Top cover of a classroom robot whose lights shine through it. Datum: axis at the tyres' underside; y rearward, mm. The whole robot may be 40 high.
- Sits at z 16.5 on a shell 32 across, with bulges of radius 3.8 at (±12, 7.5). At front and rear the shell has an upright panel, 5.9 wide at the top and sunk to radius 14.85. The shell's front has a barb, 3.0 wide, z 13.0 to 14.2, out to y -15.4. At the rear a 1.4 screw with a 2.5 head enters at z 13.8, seated at y 15.85.
- Main board: top at z 25.1, radius 12.8, with a rear tab 9.0 wide out to y 13.7 and parts to z 26.1. It must be kept down.
- Power switch: plunger tip at x 12.6, y -1.2, z 23.6; travel 0.2. A finger works it from outside.
- Micro-USB socket: 7.5 wide, z 21.8 to 24.3, mouth at y 14.6.
- Four sensor housings, 5 wide, reach up to z 18.7 at ±29 and ±151 degrees from the front.
- A carrier's two teeth hook over a ledge at z 26.3, face at y 16.0, at x ±2.3 to ±3.6.
- Falls from a 0.75 m desk; 30,000 yearly.

Lights inside and falls outside lead to clear polycarbonate, injection moulded in a polished tool. A hemisphere of 16 mm radius on a short skirt clears the board and ends at 33.8 mm, with a 1.1 mm wall.

The front lobe has a window that hooks over the barb, and the rear lobe takes the screw, so one screw closes the body. Two ribs in front and a ceiling over the board's rear tab stop 0.1 mm above the board and keep it on its pegs.

I make the power button part of the dome. A slot leaves a 5 mm disc on a neck 1.3 mm wide, which bends under a finger. A rib behind it stands 0.25 mm off the plunger, so the switch is not held pressed. A raised ring surrounds the button.

The charging port has a collar 11.4 mm wide. Its top at z 26.3 is the ledge for the carrier's teeth, so the port and the catch are one feature. Three slides form the front lobe, the button, and the port with the rear lobe. The core draws downward, so the socket's way, cut to y 14.85, runs on down through the rear lobe and widens with the draft. If it stopped at z 16.5, the edges of the lobe below it would reach in to y 14.64, an undercut of 0.2 mm. The cut leaves the lobe's edges 0.9 mm thick.

The part in build123d (millimetres):

```python
"""Dome of the robot, which is called the host here."""

import math
from build123d import *

DRAFT = 0.8
SLOPE = math.tan(math.radians(DRAFT))
HOST_R = 16
HOST_HIGH = 33.8
SEAM = 16.5
SHELL = 1.1
EQUATOR = HOST_HIGH - HOST_R
BULGE_AT, BULGE_R, BULGE_BLEND = (12, 7.5), 3.8, 3.0
PANEL_R = 14.85
LOBE_W = 5.7
CATCH_Z = 13.0
CATCH_W = 3.0
CATCH_HIGH = 1.2
SENSOR_ANGLES, SENSOR_FACE, SENSOR_BACK = (29, -29, 151, -151), 16.3, 13.45  # angles from the front toward the left
SENSOR_TOP, SENSOR_LOW = (16.2, 2.5), (11.3, 2.3)  # height and radius of the housing's two ends
BEZEL_W = 0.6
BUTTON_Z, BUTTON_R, BUTTON_GAP_R, BUTTON_RING, BUTTON_NECK, BUTTON_HINGE = 22.7, 2.5, 3.8, 4.9, 1.3, 5.6
PORT_W, PORT_FACE, PORT_Z, PORT_MOUTH = 11.4, 16.0, (20.2, 26.3), (8.4, 3.3)
REAR_SCREW_Z, REAR_SCREW_SEAT = 13.8, 15.85
CATCH_PLAY = 0.1
SCREW_D = 1.4
SCREW_HEAD = 2.5
BOARD_Z = 24.3
BOARD_T = 0.8
BOARD_R = 12.8
BOARD_TAB = (9.0, 13.7)
BOARD_RIBS = (25, -25)  # in the dome, over the board's front edge
USB, USB_FACE = (7.5, 5.0, 2.5), 14.6  # Micro-USB type B receptacle, mouth 6.9 x 1.85; a plug's grip stays 1.4 before it
SWITCH = (2.9, 3.5, 1.35)
SWITCH_X = 10.5
SWITCH_Y = -1.2
PLUNGER = (0.65, 1.7, 0.9)
PLUNGER_TIP, BUTTON_PLAY, BUTTON_RIB = SWITCH_X + SWITCH[0] / 2 + PLUNGER[0], 0.25, 1.1


def meet(a, ra, b, rb, way=1):
    """The point that lies ra from a and rb from b, to the left (way 1) or right (-1) of the line from a to b."""
    d = math.dist(a, b)
    ux, uy = (b[0] - a[0]) / d, (b[1] - a[1]) / d
    along = (ra**2 - rb**2 + d**2) / (2 * d)
    off = way * math.sqrt(ra**2 - along**2)
    return a[0] + along * ux - off * uy, a[1] + along * uy + off * ux


def toward(a, b, far):
    """The point at this distance from a on the line to b."""
    return tuple(p + (q - p) * far / math.dist(a, b) for p, q in zip(a, b))


UP = (Align.CENTER, Align.CENTER, Align.MIN)


def level(z):
    return Plane.XY.offset(z)


def facing(angle, far):
    """An upright plane that looks outward, this many degrees from the host's front and this far from its axis."""
    return Plane.XZ.rotated((0, 0, angle)).offset(far)


def host_plan(grow, z):
    """The host's outline, a circle with a bulge over the rear of each wheel, grown outward and lying at height z."""
    origin, r, blend = (0, 0), HOST_R + grow, BULGE_BLEND - grow
    before, behind = (meet(origin, HOST_R + BULGE_BLEND, BULGE_AT, BULGE_R + BULGE_BLEND, way) for way in (-1, 1))
    a, b, c, d = toward(before, origin, blend), toward(before, BULGE_AT, blend), toward(behind, BULGE_AT, blend), toward(behind, origin, blend)
    with BuildSketch(level(z)) as plan:
        with BuildLine():
            RadiusArc((0, -r), a, -r)
            RadiusArc(a, b, blend)
            RadiusArc(b, c, -(BULGE_R + grow))
            RadiusArc(c, d, blend)
            RadiusArc(d, (0, r), -r)
            mirror(about=Plane.YZ)
        make_face()
    return plan.sketch


def sensor_outline(grow):
    """The egg shape of a proximity sensor's housing, at the host's heights."""
    (top, top_r), (low, low_r) = ((z, r + grow) for z, r in (SENSOR_TOP, SENSOR_LOW))
    lean = math.asin((top_r - low_r) / (top - low))
    upper, lower = ((r * math.cos(lean), z - r * math.sin(lean)) for z, r in ((top, top_r), (low, low_r)))
    with BuildSketch() as egg:
        with BuildLine():
            ThreePointArc(upper, (0, top + top_r), (-upper[0], upper[1]))
            Line((-upper[0], upper[1]), (-lower[0], lower[1]))
            ThreePointArc((-lower[0], lower[1]), (0, low - low_r), lower)
            Line(lower, upper)
        make_face()
    return egg.sketch


def sensor_prisms(grow, start, end):
    with BuildPart() as prisms:
        with BuildSketch(*[facing(angle, start) for angle in SENSOR_ANGLES]):
            add(sensor_outline(grow))
        extrude(amount=end - start)
    return prisms.part


def rear_screw_hole():
    with BuildPart() as hole:
        with Locations(facing(180, PANEL_R - 1.5)):
            with Locations((0, REAR_SCREW_Z)):
                Cylinder(SCREW_D / 2 + 0.1, 5, align=UP)
    return hole.part


def dome_cuts():
    """What is cut through the dome from the side: the slot round the button, the front lobe's window, the port."""
    with BuildPart() as button:
        with BuildSketch(facing(90, HOST_R + 1)):
            with Locations((0, BUTTON_Z)):
                Circle(BUTTON_GAP_R)
                RectangleRounded(BUTTON_HINGE + 0.2, 2 * BUTTON_R + 0.4, 0.3, align=(Align.MIN, Align.CENTER))
                Circle(BUTTON_R, mode=Mode.SUBTRACT)
                Rectangle(2 * BUTTON_HINGE, BUTTON_NECK, align=(Align.MIN, Align.CENTER), mode=Mode.SUBTRACT)
        extrude(amount=-7)
        add(cupola(HOST_R - SHELL - 0.2, SEAM, 0), mode=Mode.SUBTRACT)
    with BuildPart() as window:
        with Locations((0, 0.3 - PANEL_R, CATCH_Z - CATCH_PLAY)):
            Box(CATCH_W + 0.3, 3, CATCH_HIGH + 3 * CATCH_PLAY, align=(Align.CENTER, Align.MAX, Align.MIN))
    with BuildPart() as port:
        with BuildSketch(facing(180, USB_FACE - 0.5)):
            with Locations((0, BOARD_Z - USB[2] / 2)):
                RectangleRounded(*PORT_MOUTH, 0.6)
        extrude(amount=4)
    return button.part, window.part, port.part


def cupola(r, low, slope):
    """A hemisphere on the host's equator, with a skirt that widens down to this height."""
    with BuildPart() as solid:
        with BuildSketch(facing(180, 0)):
            with BuildLine():
                Polyline((0, EQUATOR + r), (0, low), (r + (EQUATOR - low) * slope, low), (r, EQUATOR))
                RadiusArc((r, EQUATOR), (0, EQUATOR + r), -r)
            make_face()
        revolve(axis=Axis.Z)
    return solid.part


with BuildPart() as dome:
    add(cupola(HOST_R, SEAM, 0))
    extrude(host_plan(0.1, SEAM), amount=0.9, dir=(0, 0, 1))
    with Locations(*[(s * BULGE_AT[0], BULGE_AT[1], SEAM - 0.6) for s in (1, -1)]):  # blisters over the bulges
        Sphere(BULGE_R)
    add(sensor_prisms(BEZEL_W, PANEL_R, SENSOR_FACE - 0.1))
    with BuildPart():  # raised ring round the power button
        with BuildSketch(facing(90, 10)):
            with Locations((0, BUTTON_Z)):
                Circle(BUTTON_RING)
                Rectangle(BUTTON_RING + 1, 2 * BUTTON_R + 0.2, align=(Align.MIN, Align.CENTER), mode=Mode.SUBTRACT)
                Circle(BUTTON_GAP_R - 0.2, mode=Mode.SUBTRACT)
        extrude(amount=8)
        add(cupola(HOST_R + 0.4, SEAM, 0), mode=Mode.INTERSECT)
    with BuildSketch(facing(180, 10)):  # collar of the charging port
        with Locations((0, sum(PORT_Z) / 2)):
            RectangleRounded(PORT_W, PORT_Z[1] - PORT_Z[0], 1.6)
    extrude(amount=PORT_FACE - 10)
    with BuildSketch(facing(180, 10)):  # flat shield from the collar down to the seam
        with Locations((0, SEAM)):
            Rectangle(PORT_W - 0.8, PORT_Z[0] + 1.6 - SEAM, align=(Align.CENTER, Align.MIN))
    extrude(amount=PORT_FACE - 10.2)
    split(bisect_by=level(SEAM))
    with BuildPart():  # front and rear lobes
        with BuildSketch(facing(0, 10)):
            with Locations((0, SEAM)):
                Trapezoid(LOBE_W, SEAM - CATCH_Z + 1.3, 87, rotation=180, align=(Align.CENTER, Align.MIN))
        extrude(amount=8)
        with BuildSketch(facing(180, 10)):
            with Locations((0, SEAM)):
                Trapezoid(LOBE_W, SEAM - REAR_SCREW_Z, 80, rotation=180, align=(Align.CENTER, Align.MIN))
            with Locations((0, REAR_SCREW_Z)):
                Circle(2.3)
        extrude(amount=8)
        Cylinder(HOST_R, SEAM, align=UP, mode=Mode.INTERSECT)
    with BuildSketch(facing(180, HOST_R - 0.5)):  # ring round the screw's head
        with Locations((0, REAR_SCREW_Z)):
            Circle(2.2)
    extrude(amount=0.8)
    with BuildPart(mode=Mode.SUBTRACT):  # the room
        add(cupola(HOST_R - SHELL, CATCH_Z - 3, SLOPE))
        with Locations(*[(s * BULGE_AT[0], BULGE_AT[1], SEAM - 0.6) for s in (1, -1)]):
            Sphere(BULGE_R - SHELL)
        with BuildSketch(level(SEAM)):  # way for the socket and the board's tab
            Rectangle(USB[0] + 0.55, USB_FACE + 0.25, align=(Align.CENTER, Align.MIN))
            Rectangle(BOARD_TAB[0] + 0.5, BOARD_TAB[1] + 0.25, align=(Align.CENTER, Align.MIN))
        extrude(amount=BOARD_Z + BOARD_T + CATCH_PLAY - SEAM, taper=DRAFT)
        with BuildSketch(level(SEAM)):  # the socket's way runs on down through the rear lobe, so that the core draws
            Rectangle(USB[0] + 0.55, USB_FACE + 0.25, align=(Align.CENTER, Align.MIN))
        extrude(amount=CATCH_Z - 3 - SEAM, taper=-DRAFT)
        with Locations(*[facing(angle, BOARD_R - 0.7) for angle in BOARD_RIBS]):  # with the way's ceiling they keep the board on its pegs
            with Locations((0, BOARD_Z + BOARD_T + CATCH_PLAY)):
                Box(1.0, 2, 2, align=(Align.CENTER, Align.MIN, Align.MIN), mode=Mode.SUBTRACT)
        with Locations((PLUNGER_TIP + BUTTON_PLAY, SWITCH_Y, BUTTON_Z + 0.2)):  # rib that presses the switch
            Box(3, BUTTON_RIB, 5, align=(Align.MIN, Align.CENTER, Align.MIN), mode=Mode.SUBTRACT)
    add(sensor_prisms(0.08, SENSOR_BACK, HOST_R + 1), mode=Mode.SUBTRACT)
    add(dome_cuts(), mode=Mode.SUBTRACT)
    add(rear_screw_hole(), mode=Mode.SUBTRACT)
    with BuildSketch(facing(180, REAR_SCREW_SEAT)):
        with Locations((0, REAR_SCREW_Z)):
            Circle(SCREW_HEAD / 2 + 0.1)
    extrude(amount=1, mode=Mode.SUBTRACT)

result = dome.part
```
